- Seals a plastic cover on a cast arm joint against splashes and oil mist (IP54).
- The joint's rim is a tube, 90 mm outside and 82 mm inside, cut off at 23° to square. Its flat face is an oval ring: 90 x 97.8 mm outside, 82 x 89.1 mm inside.
- When three M3 screws pull the cover's bosses onto their stops, 2 mm remain between the rim and the cover's face. That face is the floor of a recess 1.2 mm deep and 89.2 x 96.9 mm across, and is only about 1.6 mm wide at its narrowest.
- The bosses are 6.6 mm across, centred 37.5 mm from the tube's axis, inside the rim. They run along that axis, one at the rim's low end and the others 120° to each side of it. Their 9 mm pockets cut 1 mm into the rim's inner edge.
- The cover is a light plastic shell, so the seal must not push hard against it.
- The cover is opened for service and closed again.
- 150 a year.

With only three screws in a plastic shell, a solid rubber seal would bow the cover between them. Closed-cell foam yields easily and doesn't soak up oil mist through its cells. It must be nitrile foam (NBR/PVC), since the common EPDM foam swells in oil.

I cut it flat from 3 mm sheet. The stops leave 2 mm, so it is squeezed by a third whatever the screws' torque. A flat oval cut needs no forming, since the sloping rim is itself a plane.

The ring follows the rim, set in by 0.4 mm from both edges: 89.2 x 96.9 mm outside and 82.8 x 90.0 mm inside. Outside, the inset fits the cover's recess, which centres the ring; inside, it leaves the foam room to spread when squeezed. The ring lies 0.6 mm from the screw bosses at the rim, but only 0.2 mm from the upper two at the cover's face, since it stands square to the slope and they don't. If it touches them, the foam yields. At the bosses' pockets it overhangs the rim by 0.6 mm, clear of the band that seals.

The foam is 3.2 mm wide at its narrowest, but the cover presses only about 1.6 mm of it. That is narrow, so a first cover must pass the IP54 test before the batch is cut. If it leaks, the cover needs a ledge that brings its face in to the foam's inner edge.

The model, in FreeCAD:

```python
"""Wrist cap gasket, drawn flat: z = 0 lies on the sloping rim, and z stands square to it, not along the joint's axis."""

import math
import FreeCAD as App
import Part
from FreeCAD import Vector

GASKET = 3
GASKET_INSET = 0.4

r = 45  # housing
wall = 4
slant = 23


def seat_ring(outer, inner):
    faces = []
    for radius in (outer, inner):
        ellipse = Part.Ellipse(Vector(0, 0, 0), radius / math.cos(math.radians(slant)), radius)
        faces.append(Part.Face(Part.Wire(ellipse.toShape())))
    return faces[0].cut(faces[1])


gasket = seat_ring(r - GASKET_INSET, r - wall + GASKET_INSET).extrude(Vector(0, 0, GASKET))

result = gasket
Part.show(result)
```
